Wheel centre for a 200 g robot, between a gearmotor's shaft and a rubber tyre. Measure from the hub's inner face, outward along the axle.

- Shaft: Ø3 mm, 2.5 over its flat, ending 6.2 mm out from the face. Screw heads on the chassis come to within 1 mm of the face.
- Tyre: 16.5 mm wide, starting at the face; bore Ø28.8 as moulded, to be stretched by about 4%. Inside it has a bead 0.5 mm high, 4 wide at its crest and 6 at its root, centred at 8.25.
- The wheel must end within 19.7 mm of the face, to stay behind the robot's front.
- Torque: 0.033 N m at stall.
- It must come off the shaft with hand tools, and not work loose in hits.
- As light as possible.
- Two a year.

Stretching a 28.8 mm bore by 4% sets the rim at 30 mm. The hub is 17.5 mm wide, so it stands 1 mm proud of the tyre and inside the limit. A groove matches the tyre's bead.

It is an ABS print, made on its inner face so that rim and bore stand upright, with a sparse filling to save mass. A recess 22.6 mm across and 10.5 deep takes out more, leaving a 3.7 mm rim and a 7 mm web.

The D bore is blind and 6.2 mm deep: the shaft's end stops the hub at the right distance from the screw heads. An M2.5 set screw bears on the flat. Its thread is in a steel square nut, dropped into a trap from the inner face, because a thread in the print would strip sooner. The screw's way runs out through the rim, under the tyre, so the screw is tightened before the tyre goes on. It goes in with a threadlocker that is safe for plastics, so that hits don't shake it loose; the common anaerobic kind can crack ABS.

The part in CadQuery (millimetres):

```python
"""Hub."""

import cadquery as cq

TAIL_W = 56
PLAY = 0.2  # round what drops into a printed pocket
SLIDE = 0.3  # on the size of an upright hole, which prints small
LEAD_IN = 0.4
WHEEL_Y = 30.3
TYRE_W = 16.5
HUB_D, HUB_W = 30, 17.5
RECESS_D, RECESS_DEPTH = 22.6, 10.5
BEAD_W, BEAD_H = 4, 0.5
SET_SCREW_D = 2.5
SET_SCREW_Z = 3.2
SQUARE_NUT_AF, SQUARE_NUT_T, SQUARE_NUT_Y = 5, 1.6, 3.4  # DIN 562 M2.5
AXLE_D, AXLE_FLAT, AXLE_L = 3, 2.5, 10
CHEEK_T = 1.5  # side wall in front of the gearbox
GEARBOX_Y = TAIL_W / 2 - CHEEK_T
FLAT_Y = AXLE_FLAT - AXLE_D / 2


def bead(radius):
    """The section of the tyre's bead and the hub's groove, as (r, z) points on that radius."""
    low, high = (TYRE_W - BEAD_W) / 2, (TYRE_W + BEAD_W) / 2
    return [(radius, low - 2 * BEAD_H), (radius - BEAD_H, low), (radius - BEAD_H, high), (radius, high + 2 * BEAD_H)]


web = HUB_W - RECESS_DEPTH
hub = (
    cq.Workplane("XZ")
    .polyline([
        (0, 0),
        (HUB_D / 2 - LEAD_IN, 0),
        (HUB_D / 2, LEAD_IN),
        *bead(HUB_D / 2),
        (HUB_D / 2, HUB_W - LEAD_IN),
        (HUB_D / 2 - LEAD_IN, HUB_W),
        (RECESS_D / 2, HUB_W),
        (RECESS_D / 2, web),
        (0, web),
    ])
    .close()
    .revolve(360, (0, 0, 0), (0, 1, 0))
)

# Blind D bore for the N20 shaft, whose end sets the wheel's gap
bore_depth = GEARBOX_Y + AXLE_L - WHEEL_Y
flat = (
    cq.Workplane("XY")
    .box(2 * AXLE_D, AXLE_D, bore_depth, centered=(True, False, False))
    .translate((0, FLAT_Y + SLIDE / 2, 0))
)
bore = cq.Workplane("XY").circle((AXLE_D + SLIDE) / 2).extrude(bore_depth).cut(flat)
mouth_r = (AXLE_D + SLIDE) / 2 + LEAD_IN
hub = hub.cut(bore).cut(cq.Workplane(obj=cq.Solid.makeCone(mouth_r, FLAT_Y, mouth_r - FLAT_Y)))

# Trap for the square nut, and the way for the set screw and its key
trap = (
    cq.Workplane("XY")
    .box(SQUARE_NUT_AF + SLIDE, SQUARE_NUT_T + SLIDE, SET_SCREW_Z + SQUARE_NUT_AF / 2, centered=(True, False, False))
    .translate((0, SQUARE_NUT_Y - SLIDE, 0))
)
screw_way = (
    cq.Workplane("XZ", origin=(0, 0, SET_SCREW_Z))
    .circle(SET_SCREW_D / 2 + PLAY)
    .extrude(-HUB_D / 2)
)
hub = hub.cut(trap).cut(screw_way)

result = hub
```
